Design the block that ends the moving inner tube of a lifting column. The square tube's bore may be as small as 45.3, with a weld bead up to 0.8 high in the middle of one side. Heights count down from the tube's top, where a plate with four M4 screws, 17.5 from the axis on the centre lines, covers the block. Two 12 x 24 x 6 ball bearings lie directly under that plate and hold a shaft that is 15 across below them. A tube 35 across comes up from below to a depth of 24; it pushes with 940 N or, at the lift's lower stop, pulls with 1.9 kN. A 6 mm switch hangs at (15.5, 15.5), its top at 22, and its lead goes up; another 2.5 mm lead passes at (15.5, -15.5). Make 120 a year.

The outline follows the square tube, so the block is milled from square 6061 bar; the bearings' seat is bored. It is 44.8 square, which enters the tightest tube with 0.5 to spare. Shallow grooves, 1.5 deep on all four sides, clear the weld bead whichever way round the block goes in.

It is 32 high. The top 12 is a 24 seat for both bearings, closed by the plate above; the lowest 8 is a 35.1 socket for the tube. Between them a 21 bore leaves a shoulder for each and clears the 15 shaft. The push goes from tube to shoulder to plate, a pull through the bonded socket and the M4 screws.

The M4 threads, 10 deep, keep 3.5 of wall to the bearing seat. A 6.1 hole runs right through for the switch and its lead, and the next corner is cut off by 16.5 to pass the other lead.

CAD program (CadQuery, mm):

```python
"""Head block. The origin lies on the axis at the block's foot, with z up, so the square tube's top is at z = 32.
HEAD_Z and LOAD_TOP are heights above the floor with the column lowered."""

import cadquery as cq

PITCH = {3: 0.5, 4: 0.7, 5: 0.8, 6: 1.0, 8: 1.25, 12: 1.75}
EDGE = 0.4  # lead-in on turned edges and milled seats
INNER = 50
TUBE_WALL = 2
HEAD_Z = 776
SEAM_R, SEAM_DEPTH = 10, 1.5  # grooves in the blocks that pass along the inner tube
LOAD_D = 35
LOAD_TOP = 752
LOAD_SOCKET = 8
BLOCK, BLOCK_ROUND = INNER - 2 * TUBE_WALL - 1.2, 4  # the tightest tube has a bore of 45.3
HEAD_BEARING = (12, 15.8, 24, 6)
BLOCK_SCREWS = [(17.5, 0), (0, 17.5), (-17.5, 0), (0, -17.5)]
HEAD_BLOCK_Z = LOAD_TOP - LOAD_SOCKET
SENSOR_D = 6
UPPER_SENSOR = (15.5, 15.5)
LEAD_CORNER = 16.5


def drilled(piece, places, d, depth):
    return piece.faces(">Z").workplane(origin=(0, 0, 0)).pushPoints(places).hole(d, depth)


def tapped(piece, places, m, depth):
    """A blind thread; the core hole goes three pitches deeper."""
    piece = drilled(piece, places, m, depth)
    return drilled(piece, places, m - PITCH[m], depth + 3 * PITCH[m])


def lead_in(piece, z):
    """Chamfers the mouth of a round seat."""
    return piece.edges(cq.selectors.NearestToPointSelector((0, 0, z))).chamfer(EDGE)


def seam_grooves(size, height):
    return (
        cq.Workplane("XY")
        .polarArray(size / 2 + SEAM_R - SEAM_DEPTH, 0, 360, 4)
        .circle(SEAM_R)
        .extrude(height)
    )


height = HEAD_Z - HEAD_BLOCK_Z
block = (
    cq.Workplane("XY")
    .box(BLOCK, BLOCK, height, centered=(True, True, False))
    .edges("|Z and >X and <Y")
    .chamfer(LEAD_CORNER)
    .edges("|Z")
    .fillet(BLOCK_ROUND)
    .cut(seam_grooves(BLOCK, height))
)
block = drilled(block, [(0, 0)], HEAD_BEARING[2] - 3, height)
block = drilled(block, [(0, 0)], HEAD_BEARING[2], 2 * HEAD_BEARING[3])
block = block.faces("<Z").workplane(origin=(0, 0, 0)).hole(LOAD_D + 0.1, LOAD_SOCKET)
block = lead_in(block, height)
block = lead_in(block, 0)
block = tapped(block, BLOCK_SCREWS, 4, 10)
block = drilled(block, [UPPER_SENSOR], SENSOR_D + 0.1, height)

result = block
```
